This is the body of a 1500 V solar plug. Datum: back of its collar, x toward the cable.

- **Mating plug**, face at x = −15: mouth 9.7 × 5, bore 8.1 × 23, latch slots 5.4 high, 5.9 to 8.1 from the axis, catch edges hooked 15° and 7.1 inside its face. The pair holds 80 N.
- **O-ring** 7.5 × 1.2, sealing in that mouth.
- **Socket contact**, 5.2 across, from behind: mouth at −32.5, catches spreading to 6.4 between −18.7 and −5.2. The pin is 4.0.
- **Neck ring**, front at −5, welded into a 7.5 seat 2 long; 7.9 across behind it.
- **Crimp**: 8.0 clear to x = 13.
- **Cable seal**: seat 10.0, x = 13 to 20.
- **Clamp ring** at x = 20: four lugs, 2.2 wide, 1.35 long.
- **Nut**: M14 × 1.5, stopping at 0.4; 24 inner teeth, 15.2 to 16.2 across, up to x = 4.5.

Outdoors, −40 to +85 °C; 60,000 a year.

Close fits, spring arms and sunlight point to a UV-stable, flame-retardant polycarbonate, injection moulded.

The 8.0 nose is 22.5 long and has 0.05 a side in the bore. At its root a 9.2 step carries a 7.9 × 1.8 groove. It squeezes the O-ring by 23% and leaves 1.1 of wall beneath.

Two arms, 11 long, thin from 1.5 to 1.2 at the barb. The 0.7 barbs are hooked by 15°, so a pull draws them outward. At 80 N each arm sees 40 / 6 + 40 × 0.95 / 1.2 = 38 MPa.

A 4.4 lip guards the socket. Behind it the bore only widens toward the rear, so one long core draws out; that is why the neck is a separate ring. The ring's seat is modelled as moulded, 7.5 over its full 2, so the 7.9 ring has 0.2 a side to melt. Welding opens it to 7.7; a tool cut to that size would leave only 0.1.

Pockets core out the thick body. The spigot has the thread, four notches for the lugs, and two pawls, 15.7 across, which the nut's teeth ride over.

The model, in build123d:

```python
"""Female housing."""

from math import radians, tan
from build123d import *

DRAFT, CORE_DRAFT = 1, 0.5
EDGE, LEAD_IN = 0.3, 0.5  # broken edges, and chamfers that guide
SINK = 0.5  # how far a feature reaches into the body that carries it
BODY_D, BODY_H, ROOF_R, COLLAR_L = 18.8, 12, 16, 2
POCKET_W, POCKET_R = 1.9, 0.4
SIDE_POCKET_Y, SIDE_POCKET_FLOOR = 6.5, 1.2
TOP_POCKET_Y, TOP_POCKET_FLOOR = 3.6, 4
RIB_PITCH, RIB_FLOOR = 3, 5.8
THREAD_D = 14
THREAD_L = 18.5
SPIGOT_D, SPIGOT_L, SEAT_D, SEAT_L, SEAT_MOUTH_D = 12, 20, 10, 7, 10.8
SEAT_X = SPIGOT_L - SEAT_L
LUGS, LUG_W, LUG_L, LUG_PLAY = 4, 2.5, 1.5, 0.15  # they key the clamp ring to the spigot
REAR_BORE_D = 8
NECK_PLAY = 0.2
FEMALE_NECK = -5
SHOULDER_X, NOSE_D, NOSE_L, STEP_D, STEP_L = -15, 8, 22.5, 9.2, 4.5
NOSE_X = SHOULDER_X - NOSE_L
LIP_D, LIP_L = 4.4, 4.7
ORING_CORD = 1.2
ORING_X = SHOULDER_X - 2.3
GROOVE_D, GROOVE_W, GROOVE_R = 7.9, 1.8, 0.4
ARM_Y = 8.1
ARM_T = 1.2
ARM_ROOT = 1.5
ARM_H = 5
ARM_L = 11
ROOT_R = 0.5
TIP_T, TIP_DROP, TIP_CHAMFER = 0.5, 0.2, 1
BARB_X = 7.5
BARB_H = 0.7
BARB_LAND = 0.5
HOOK_ANGLE = 15
FEMALE_RAMP, FEMALE_SIDE_POCKETS, FEMALE_TOP_POCKET = -7.5, [(-10, -2.5)], (-12.5, -8)
LOCK_RING_D = 7.9
LOCK_SEAT_D = 7.5
PILOT_L = 1
WELD_L = 1
WELD_D = (LOCK_RING_D + LOCK_SEAT_D) / 2  # the seat once the neck ring has melted it
NUT_GAP = 0.4
LAND_D = 17.6
PAWL_D, PAWL_L, PAWL_LAND, PAWL_W = 15.7, 2.5, 0.5, 3
SOCKET_D = 5.2
LANCE_RISE = 0.6


def turned(*outline):
    """A solid of revolution about X, from (x, diameter) corners."""
    with BuildPart() as part:
        with BuildSketch():
            Polygon(*[(x, d / 2) for x, d in outline], align=None)
        revolve(axis=Axis.X)
    return part.part


def rod(*steps):
    return turned((steps[0][0], 0), *steps, (steps[-1][0], 0))


def drafted(d, length):
    """The diameter of a core, that far toward its root from where it is d."""
    return d + 2 * length * tan(radians(CORE_DRAFT))


def rear_bore(x, d):
    """From d at x, a funnel to the room for the crimp, and the seal's seat with its lead-in"""
    return [(x, d), (x + (REAR_BORE_D - d) / 2, REAR_BORE_D), (SEAT_X, drafted(REAR_BORE_D, SEAT_X - x)), (SEAT_X, SEAT_D),
            (SPIGOT_L - LUG_L - 2 * LEAD_IN, drafted(SEAT_D, SEAT_L - LUG_L)), (SPIGOT_L - LUG_L, SEAT_MOUTH_D), (SPIGOT_L, SEAT_MOUTH_D + LUG_PLAY)]


def lugs(play):
    """The notches in the spigot's end; less their play, the lugs that stand in them"""
    with BuildPart() as part:
        with BuildSketch(Plane.YZ.offset(SPIGOT_L)):
            with PolarLocations(SPIGOT_D / 2, LUGS):
                Rectangle(SPIGOT_D / 2, LUG_W - 2 * play)
        extrude(amount=play - LUG_L)
    return part.part


def pockets(span, places, floor):
    """Drafted core-outs in the top of a housing, and alike in its underside"""
    with BuildPart() as part:
        with BuildSketch(Plane.XY.offset(floor)):
            with Locations([(sum(span) / 2, y) for y in places]):
                RectangleRounded(span[1] - span[0], POCKET_W, POCKET_R)
        extrude(amount=BODY_D / 2, taper=-DRAFT)
        mirror(about=Plane.XY)
    return part.part


def housing_body(front, ramp, side_pockets, top_pocket):
    """Flattened body, ribbed ramp, collar, pawls and threaded spigot."""
    with BuildPart() as part:
        with BuildSketch(Plane.YZ.offset(front)):
            Circle(BODY_D / 2)
            for side in (1, -1):
                with Locations((0, side * (ROOF_R - BODY_H / 2))):
                    Circle(ROOF_R, mode=Mode.INTERSECT)
        extrude(amount=-front - COLLAR_L)
        add(rod((ramp, BODY_H - SINK), (-COLLAR_L, BODY_D), (-EDGE, BODY_D), (0, BODY_D - 2 * EDGE), (NUT_GAP, LAND_D),
                (NUT_GAP, THREAD_D), (THREAD_L, THREAD_D), (SPIGOT_L, SPIGOT_D)))
        with BuildSketch(Plane.YZ):  # pawls, steep against a nut that is turned back
            with PolarLocations(0, 2):
                Polygon((0, SPIGOT_D / 2), (0, PAWL_D / 2), (-PAWL_LAND, PAWL_D / 2), (-PAWL_W, SPIGOT_D / 2), align=None)
        extrude(amount=PAWL_L)
        chamfer(edges().filter_by(Axis.Y).filter_by_position(Axis.X, PAWL_L - EDGE, PAWL_L + EDGE), LEAD_IN)
        add(lugs(0), mode=Mode.SUBTRACT)
        for span in side_pockets:
            add(pockets(span, (SIDE_POCKET_Y, -SIDE_POCKET_Y), SIDE_POCKET_FLOOR), mode=Mode.SUBTRACT)
        add(pockets(top_pocket, (TOP_POCKET_Y, -TOP_POCKET_Y), TOP_POCKET_FLOOR), mode=Mode.SUBTRACT)
        add(pockets((ramp + SINK, -COLLAR_L - EDGE), (RIB_PITCH, 0, -RIB_PITCH), RIB_FLOOR), mode=Mode.SUBTRACT)
    return part.part


def female_bore(weld_d=WELD_D):
    """Finger-proof lip, guide for the socket, room for its lances, and the neck ring's seat"""
    lip, guide_d, room_x, room_d = NOSE_X + LIP_L, SOCKET_D + NECK_PLAY, SHOULDER_X - SINK, SOCKET_D + 2 * LANCE_RISE + EDGE
    return rod((NOSE_X, LIP_D + 2 * LEAD_IN), (NOSE_X + LEAD_IN, drafted(LIP_D, LIP_L)), (lip, LIP_D), (lip, guide_d), (room_x, drafted(guide_d, room_x - lip)),
               (room_x + 3 * LEAD_IN, room_d), (FEMALE_NECK, drafted(room_d, FEMALE_NECK - room_x)), (FEMALE_NECK, LOCK_SEAT_D),
               (FEMALE_NECK + PILOT_L, weld_d), *rear_bore(FEMALE_NECK + PILOT_L + WELD_L, weld_d))


def latch_arms():
    root, barb, tip, hook = SHOULDER_X + SINK, SHOULDER_X - BARB_X, SHOULDER_X - ARM_L, BARB_H * tan(radians(HOOK_ANGLE))
    with BuildPart() as part:
        with BuildSketch():
            Polygon((root, ARM_Y - ARM_ROOT), (root, ARM_Y), (barb, ARM_Y), (barb + hook, ARM_Y + BARB_H), (barb - BARB_LAND, ARM_Y + BARB_H),
                    (tip, ARM_Y - TIP_DROP), (tip, ARM_Y - TIP_DROP - TIP_T), (barb, ARM_Y - ARM_T), align=None)
            with Locations((SHOULDER_X + ROOT_R / 4, ARM_Y - ARM_ROOT / 2)):  # a foot just under the shoulder, to round the root into
                Rectangle(SINK, ARM_ROOT + 2 * ROOT_R + EDGE, align=(Align.MIN, Align.CENTER))
            fillet(vertices().group_by(Axis.X)[-2].sort_by(Axis.Y)[1:3], ROOT_R)
            mirror(about=Plane.XZ)
        extrude(amount=ARM_H / 2, both=True, taper=CORE_DRAFT)
        with BuildSketch(Plane.XZ):  # the tips find their slots
            Polygon((tip, ARM_H / 2 - TIP_CHAMFER), (tip + 2 * TIP_CHAMFER, ARM_H / 2), (tip, ARM_H / 2), align=None)
            mirror(about=Plane.XZ)
        extrude(amount=BODY_D, both=True, mode=Mode.SUBTRACT)
    return part.part


weld_d = LOCK_SEAT_D  # as moulded, for the tool; WELD_D gives the seat as welded

with BuildPart() as part:
    add(housing_body(SHOULDER_X - SINK, FEMALE_RAMP, FEMALE_SIDE_POCKETS, FEMALE_TOP_POCKET))
    with BuildSketch():  # drafted shoulder
        with Locations((SHOULDER_X, 0)):
            Rectangle(STEP_L, 2 * BODY_D, align=(Align.MAX, Align.CENTER))
    extrude(amount=BODY_H, both=True, taper=-CORE_DRAFT, mode=Mode.SUBTRACT)
    step = SHOULDER_X - STEP_L
    add(rod((NOSE_X, NOSE_D - 2 * EDGE), (NOSE_X + LEAD_IN, NOSE_D), (step, NOSE_D), (step + EDGE, STEP_D), (SHOULDER_X + SINK, STEP_D)))
    with BuildSketch():  # the O-ring's groove
        with Locations((ORING_X, GROOVE_D / 2)):
            RectangleRounded(GROOVE_W, ORING_CORD, GROOVE_R, align=(Align.CENTER, Align.MIN))
    revolve(axis=Axis.X, mode=Mode.SUBTRACT)
    add(latch_arms())
    add(female_bore(weld_d), mode=Mode.SUBTRACT)

result = part.part
```
